This is the base of a short aluminium mast on an outdoor robot. The mast carries an antenna and a weather sensor, and people will lean on it: allow 200 N in any direction at 430 mm height.

Take the centre of the four M6 mounting bolts as datum, x to the rear. The bolts are at x ±50 and y ±62 mm. Two upright side plates, 5 mm thick, run from x -69 to x 91, with their inner faces 190 mm apart. A back plate stands between them on top of the base, from x 67 to x 72. All three are to be joined to the base for good. At the datum an antenna lead comes up through a rubber grommet with a 24 mm collar, which the base must not touch. Yearly need: 100.

Leaning on the mast sets the thickness. Sideways, 200 N at 430 mm is 86 N m, which the side plates pass on as about 440 N up on one side and down on the other. The bolts lie 33 mm inside the plates, so the base bends by 14.6 N m along each bolt row.

In 5 mm sheet, less two bolt holes, that is 24 MPa. Fore and aft is worse. The bolt rows are 100 mm apart, so each bolt takes 430 N, which over the same 33 mm bends the base by 14.2 N m. At each front bolt only the 69 mm of base ahead of the datum carries that: less one hole, 55 MPa in 5 mm sheet, or 60 MPa when the lean is slanting. Between the front bolts the same 14.2 N m runs on past the 30 mm hole for the antenna lead, which leaves 54 mm of base: 63 MPa in 5 mm sheet, and 175 MPa in 3 mm. Beside a weld 5052 keeps about 65 MPa, and as far from one as this hole about 160 MPa. So the base is 5 mm 5052, the same alloy as the plates, and welds to them.

It is a flat laser-cut rectangle, 160 × 190 mm, which fits between the side plates along their whole length. Four 6.6 mm holes take the bolts. A 30 mm hole leaves 3 mm round the grommet's collar. It is tumbled before welding and powder coated with the mast.

CAD program (OpenSCAD, mm):

```openscad
// Mast foot. The origin lies 205 mm ahead of the bolts' centre, on the underside; x runs to the rear, z up.

$fn = 96;

mount_x = 205;         // the bolts' centre from the origin
mount_bolt = [50, 62]; // half the bolts' spacings
antenna_way_d = 20;    // the hole that the antenna lead's grommet sits in
mast_x = [136, 296];
mast_w = 200;
mast_t = 5;
clear_m6 = 6.6;
eps = 0.01;

module at_corners(x, y) {
    for (i = [-1, 1], j = [-1, 1])
        translate([i * x, j * y, 0])
            children();
}

module foot() {
    difference() {
        translate([mast_x[0], -(mast_w - 2 * mast_t) / 2, 0])
            cube([mast_x[1] - mast_x[0], mast_w - 2 * mast_t, mast_t]);

        translate([mount_x, 0, -eps]) {
            at_corners(mount_bolt[0], mount_bolt[1])
                cylinder(d = clear_m6, h = mast_t + 2 * eps);

            // clear of the grommet's collar
            cylinder(r = antenna_way_d / 2 + 5, h = mast_t + 2 * eps);
        }
    }
}

foot();
```
